Fingers tighten a desk lamp's arm with this key, at up to 0.8 N m, several times a day. It runs on an M6 bolt that stands 9.1 mm out of a steel shim, 14 mm outside and 8 mm inside, when tight; it must be able to go on a little further as the joint wears. The pivot's drum, 32 mm across, lies 5.9 mm behind the shim's face, and fingers need room in front of it. The key is in full view among brass-coloured fittings, in a dry room. Quantity: 40,000 a year.

To give 0.8 N m comfortably, the key has two flat wings spanning 34 mm. Fingers pressing 28 mm apart need 0.8 / 0.028 = 29 N each. The wings are 2.2 mm thick and 17 mm high, which puts about 20 MPa in them where they leave the stem.

They start 4 mm above the shim, almost 10 mm in front of the drum, so fingertips pass behind them.

The hub is 15 mm across and covers the whole shim. Its wide bearing face makes friction that helps the key stay where it is left.

The M6 thread is 11.5 mm deep in a hole drilled to 13 mm, so 2.4 mm of thread remains for wear.

I die cast it in zinc, parted along the plane of the wings, with a core for the hole. Drilling and tapping follow, then brass plating and lacquer.

The part in CadQuery (millimetres):

```python
"""Wing key."""

import math
import cadquery as cq

DRILL_POINT = 118
KEY_SPAN, KEY_T, KEY_HUB = 34, 2.2, 15
KEY_H, KEY_HUB_H, KEY_STEM, KEY_WING_D = 21, 16.5, 10, 17
KEY_THREAD = 6
KEY_DRILL = 5
KEY_TAPPED = 11.5
KEY_DRILLED = 13


def tan(degrees):
    return math.tan(math.radians(degrees))


def section(*corners):
    """A half section in the XZ plane, from corners (x, z) or (x, z, radius)."""
    points = [c[:2] for c in corners]
    half = cq.Sketch().polygon(points + points[:1])
    for x, z, *radius in corners:
        if radius:
            half.reset().vertices(cq.selectors.NearestToPointSelector((x, z, 0))).fillet(radius[0])
    return half.reset()


def tapped(d, depth, drill, drill_depth):
    """A tapped hole from z = 0 up, with its drill point."""
    return (
        cq.Workplane("XZ")
        .polyline([
            (0, -1),
            (d / 2, -1),
            (d / 2, depth),
            (drill / 2, depth),
            (drill / 2, drill_depth),
            (0, drill_depth + drill / 2 / tan(DRILL_POINT / 2)),
        ])
        .close()
        .revolve(360, (0, 0, 0), (0, 1, 0))
    )


wing = (
    cq.Workplane("XZ")
    .center(0, KEY_H - KEY_WING_D / 2)
    .slot2D(KEY_SPAN, KEY_WING_D)
    .extrude(KEY_T / 2, both=True)
    .faces("|Y")
    .edges()
    .fillet(KEY_T / 2 - 0.2)
)

key = (
    cq.Workplane("XZ")
    .placeSketch(section(
        (0, 0),
        (KEY_HUB / 2, 0),
        (KEY_HUB / 2, 2.5, 1.5),
        (KEY_STEM / 2, 4.5, 2),
        (KEY_STEM / 2 - 0.5, KEY_HUB_H, 4),
        (0, KEY_HUB_H),
    ))
    .revolve(360, (0, 0, 0), (0, 1, 0))
    .union(wing)
    .cut(tapped(KEY_THREAD, KEY_TAPPED, KEY_DRILL, KEY_DRILLED))
)

result = key
```
